- Backs eight forked wire contacts, guides the cap that brings the wires, and keeps a board in a jack's housing.
- Datum: y back from the jack's face, x and z from its axis.
- Board: 14.8 x 14, rear face at y = 13.9; its side edges may be notched. Solder tails stand out 0.8 within x = ±3.8, above z = 4.4.
- Forks: x = ±5.1, z = ±1.5 and ±4.5; 0.5 thick in x, 2.5 wide in z, 5.6 long.
- Wires: 1.1 thick, lying along x across each fork, home at y = 17.7.
- Cap: brackets 2.4 apart straddle each row of forks; its collar has a radius of 5.8. It must fit one way only, and run true before wires touch forks, 2.2 from home.
- Housing: pocket 15 x 14.2, widening rearward; springy side walls with windows 5.2 high that end at y = 15.5.
- V-0, 57 V.
- 1,000,000 a year.

The forks need a stiff, stable backing, so the block is moulded in PBT with 30% glass, V-0. Fork and wire slots all run along y, the direction of draw, so a two-plate mould makes it.

A plate 2.1 thick lies on the board, recessed by 1.0 over the solder tails. Each fork slides into a slot 0.7 x 2.7 with a flared mouth. Walls 2.2 wide rise between the wires and fit between the cap's brackets; gaps of 1.3 let 1.1 wires through.

Two side tongues key into the board's edges and carry ramped lugs. These reach x = ±7.95, about 0.37 behind the edge of the housing's windows. They are crowned to a radius of 24, so they press on the middle of the wall, where it bows most easily.

Posts above and below the collar run back to y = 25.4, so they guide the cap long before the wires touch. They are 5.4 and 4.2 wide, which prevents fitting it upside down.

CAD program (CadQuery, mm):

```python
"""IDC block."""

import cadquery as cq

DRAFT = 0.5
PLAY = 0.1
WALL = 1.2
BREAK = 0.2
WINDOW_H, WINDOW_END = 5.2, 15.5
POCKET_W = 15
POCKET_R = 2.8
BOARD_H = 14
BOARD_T = 1.6
BOARD_Y = 12.3
BOARD_BACK = BOARD_Y + BOARD_T
CONTACT_HOLE = 0.7
LOW_Z = 5.1
IDC_X = 5.1
IDC_PITCH = 3
IDC_W = 2.5
IDC_T = 0.5
WIRE_Z = [(1.5 - n) * IDC_PITCH for n in range(4)]
FORKS = [(x, z) for x in (-IDC_X, IDC_X) for z in WIRE_Z]
BLOCK_END, RECESS_W, RECESS_DEPTH, TONGUE_X, SNAP_X = 16, 8.4, 1, 6.35, 7.95
SNAP_END = WINDOW_END - 2 * PLAY
CROWN_R = 24  # the lugs are crowned, so that they bear on the middle of the wall that bows over them
TOWER_W, TOWER_H, TOWER_L, WIRE_D = 2.2, 13, 3.7, 1.3
POSTS = ((1, 5.4), (-1, 4.2))  # side and width of the cap's two guides; unlike, so that it goes on one way only
CABLE_D, COLLAR_END = 9, 25.4  # for cable of 5.5 to 9
COLLAR_R = CABLE_D / 2 + PLAY + WALL
POST_Z = COLLAR_R + PLAY


def across(y):
    """The plane across the jack at y: sketches are in (x, z), and extrude toward the front."""
    return cq.Workplane("XZ", origin=(0, y, 0))


def band(y, width, v0, v1):
    """A rectangle across the jack at y, centred on the jack's middle plane."""
    return across(y).center(0, (v0 + v1) / 2).rect(width, abs(v1 - v0))


def fork_slots():
    """The slots in which the IDC block backs the forks, with flared mouths."""
    mouth = IDC_T / 2 + PLAY + BREAK
    slots = (
        across(BOARD_BACK)
        .pushPoints(FORKS)
        .rect(IDC_T + 2 * PLAY, IDC_W + 2 * PLAY)
        .extrude(BOARD_BACK - BLOCK_END - TOWER_L, taper=DRAFT)
    )
    flare = (
        cq.Workplane("XY", origin=(0, BOARD_BACK, 0))
        .polyline([(-mouth, 0), (mouth, 0), (0, RECESS_DEPTH)])
        .close()
        .extrude(IDC_W / 2, both=True)
    )
    for x, z in FORKS:
        slots = slots.union(flare.translate((x, 0, z)))
    return slots


half = POCKET_W / 2 - PLAY / 2

# Plate, recessed over the contacts' solder joints
block = (
    across(BOARD_BACK)
    .rect(2 * half, BOARD_H)
    .extrude(BOARD_BACK - BLOCK_END)
    .edges("|Y")
    .fillet(POCKET_R - PLAY)
    .cut(band(BOARD_BACK, RECESS_W, LOW_Z - CONTACT_HOLE, BOARD_H / 2).extrude(-RECESS_DEPTH))
    .cut(band(BOARD_BACK, RECESS_W - WALL, WALL - BOARD_H / 2, BOARD_H / 2).extrude(-RECESS_DEPTH))
)

# Tongues that key the board, with ramped lugs that snap into the housing's windows
crown = across(BOARD_Y).center(SNAP_X - CROWN_R, 0).circle(CROWN_R).extrude(BOARD_Y - BLOCK_END)
tongue = (
    cq.Workplane("XY")
    .polyline(
        [
            (TONGUE_X, BOARD_Y + PLAY),
            (half, BOARD_Y + PLAY),
            (SNAP_X, BOARD_BACK),
            (SNAP_X, SNAP_END),
            (TONGUE_X, SNAP_END),
        ]
    )
    .close()
    .extrude(WINDOW_H / 2 - PLAY, both=True)
    .intersect(crown)
)
block = block.union(tongue).union(tongue.mirror("YZ"))

# Partition walls between the wires
partitions = (
    cq.Sketch()
    .push([(-IDC_X, 0), (IDC_X, 0)])
    .rect(TOWER_W, TOWER_H)
    .reset()
    .push(FORKS)
    .rect(TOWER_W, WIRE_D, mode="s")
    .reset()
)
block = (
    block.union(across(BLOCK_END).placeSketch(partitions).extrude(-TOWER_L, taper=DRAFT))
    .edges(">Y")
    .filter(lambda e: abs(e.tangentAt(0).x) > 0.9)
    .chamfer(BREAK)
    .cut(fork_slots())
)

# Posts that guide the wire cap from well before the wires meet the forks
for side, width in POSTS:
    post = band(BLOCK_END, width, side * POST_Z, side * BOARD_H / 2)
    block = block.union(post.extrude(BLOCK_END - COLLAR_END, taper=DRAFT))
block = block.edges(">Y").chamfer(BREAK + PLAY)

result = block
```
